Inside an underwater glider a battery carriage rolls about the hull's centre line, on one stub axle at each end.

- Carriage plate: 8 mm thick, with a reamed 20 mm bore; the axle stays in it for good.
- Ball bearing 20 × 32 × 7 in the hull's bulkhead. Its near face is 10 mm from the plate, and only its inner ring, up to 23.8 in diameter, may be touched.
- The carriage must slip out of the bearings by hand for a battery change. At the front end the bearing also holds it endways, both ways.
- At the front, a gear wheel 7 mm thick with a 23.55 bore sits against the plate and needs centring.
- Power and signal leads pass through the front axle in a bush of 14 mm outside diameter.
- Load: 14 kg at 2 g, so 275 N, taken on one axle.
- Dry air; slow swings of 55° each way.
- 60 a year, the same part at both ends.

Three diameters in a row do the work, so the axle is turned from bar, 28 mm long, with a 14 mm bore for the leads.

The plate's end is 20.06 mm, a press fit of 0.06. In so thin a tube that squeeze raises about 200 MPa at the bore, which is why I take 7075-T6 and not a softer alloy.

The collar is 10 mm long and 23.5 in diameter. It sets the distance to the bearing, touches only the inner ring, and centres the gear.

The journal is 19.985 mm, so the bearing slips on by hand. The ring may creep there, but the swings are slow. A groove 1.3 wide and 19 in diameter takes a circlip behind the bearing; the rear axle has it too and leaves it empty.

275 N at 13.5 mm from the plate bends the tube with only 6 MPa. Journal, groove, collar and bore are cut in one chucking, so they run true.

The model, in FreeCAD:

```python
"""Axle. x runs toward the bearing from the plate's far face; the face from which the bearing is 10 mm away lies at x = 8."""

import FreeCAD as App
import Part
from FreeCAD import Vector

LEAD_IN = 0.5


def stepped(start, *steps, edge=LEAD_IN, bore=False):
    """Half section of diameters (d, length) in a row along x, with each outer corner chamfered."""
    points, x = [], start
    radii = [d / 2 for d, _ in steps]
    for k, (r, (_, length)) in enumerate(zip(radii, steps)):
        cuts = []
        for other in (k - 1, k + 1):
            rise = (r - radii[other]) * (-1 if bore else 1) if 0 <= other < len(radii) else 2 * edge
            cuts.append(min(edge, rise / 2) if rise > 0 else 0)
        a, b = (c * (1 if bore else -1) for c in cuts)
        points += [(x, r + a)] * bool(a) + [(x + abs(a), r), (x + length - abs(b), r)] + [(x + length, r + b)] * bool(b)
        x += length
    return points


def round_piece(outside, inside):
    """The section to revolve about x: the outside and the bore, both listed from front to back."""
    points = [Vector(x, r, 0) for x, r in [*outside, *reversed(inside)]]
    return Part.Face(Part.makePolygon([*points, points[0]]))


ROLL_BEARING = (20, 32, 7)
PRESS = 0.06
SLIP = 0.015  # the roll bearings' inner rings swing slowly, and slip on their axles (g5): the pack is changed without a press
CIRCLIP_GROOVE_D = 19
CIRCLIP_SLOT = 1.3
AXLE_COLLAR, AXLE_COLLAR_D, AXLE_BORE_D, AXLE_END = 10, 23.5, 14, 3
PLATE = 8
AXLE = stepped(0, (ROLL_BEARING[0] + PRESS, PLATE), (AXLE_COLLAR_D, AXLE_COLLAR), (ROLL_BEARING[0] - SLIP, ROLL_BEARING[2] + AXLE_END), edge=0.4)
AXLE_LENGTH, CIRCLIP_X = AXLE[-1][0], AXLE[-1][0] - AXLE_END
AXLE_BORE = stepped(0, (AXLE_BORE_D, AXLE_LENGTH), edge=1, bore=True)

X = Vector(1, 0, 0)
axle = round_piece(AXLE, AXLE_BORE).revolve(Vector(0, 0, 0), X, 360)
groove_start = Vector(CIRCLIP_X, 0, 0)
groove = Part.makeCylinder(AXLE_COLLAR_D / 2, CIRCLIP_SLOT, groove_start, X).cut(
    Part.makeCylinder(CIRCLIP_GROOVE_D / 2, CIRCLIP_SLOT, groove_start, X)
)
axle = axle.cut(groove)

result = axle
Part.show(result)
```
